We need a needle for a sensitive panel meter, 2,000 a year. The torque is a few µN·m, so weight and balance matter most.

Measure from the axis and from the seat, a 2.4 mm shoulder with a 1.2 mm collar through it. The needle is cemented there.
- It swings 50° to each side of upright, plus 2° to the stops: 0.8 mm pins at 6 mm radius, 58.2° from upright.
- The scale's longest marks end up to 52.5 mm out, near the ends of the swing. The case wall is 55.4 mm above the axis.
- The dial is 0.7 mm behind the seat, a bridge 1.4 mm in front. The bridge's posts start 9 mm to either side of the axis.
- Two brass weights, 3 mm across, 0.8 mm thick and 0.048 g each, will be cemented on to balance the rotor in both directions.

A magnet sits close behind. The needle must stand out against a pale dial.

Light and non-magnetic means aluminium: 0.3 mm 5052 foil, laser cut and anodised black against the pale dial.

The arm is 0.5 mm wide and 52.5 mm long, so it just reaches the ends of the outermost marks and stays 2.9 mm from the wall. A 3 mm hub with a 1.4 mm hole slips over the collar.

Behind the hub are two tails in a V, 35° to each side of the arm's line. A single tail could balance the needle only along its length; sliding one weight on each of two also corrects it sideways. The arm's moment is 0.15 mm² × 52.5² / 2 × 0.00268 g/mm³ = 0.55 g·mm. The weights match it at about 6.35 mm out, with a little help from the tails.

The tails are 8.5 mm long, which leaves room to slide the weights and keeps them 0.5 mm from the bridge's posts. Weight and foil together are 1.1 mm high, 0.3 mm under the bridge.

CAD program (build123d, mm):

```python
"""Pointer."""

from build123d import *

CUT = Mode.SUBTRACT
FOIL_T = 0.3
COLLAR_D = 1.2
POINTER_L, POINTER_W, TAIL_L, TAIL_W, TAIL_ANGLE = 52.5, 0.5, 8.5, 1.2, 35
TAILS = [Rot(0, 0, 180 + s * TAIL_ANGLE) for s in (-1, 1)]


def patch(x0, x1, y0, y1, mode=Mode.ADD):
    """A rectangle between limits."""
    return Polygon((x0, y0), (x1, y0), (x1, y1), (x0, y1), align=None, mode=mode)


with BuildPart() as pointer:
    with BuildSketch():
        patch(-POINTER_W / 2, POINTER_W / 2, 0, POINTER_L)
        with Locations(*TAILS):
            patch(-TAIL_W / 2, TAIL_W / 2, 0, TAIL_L)
        Circle(1.5)
        Circle(COLLAR_D / 2 + 0.1, mode=CUT)
    extrude(amount=FOIL_T)

result = pointer.part
```
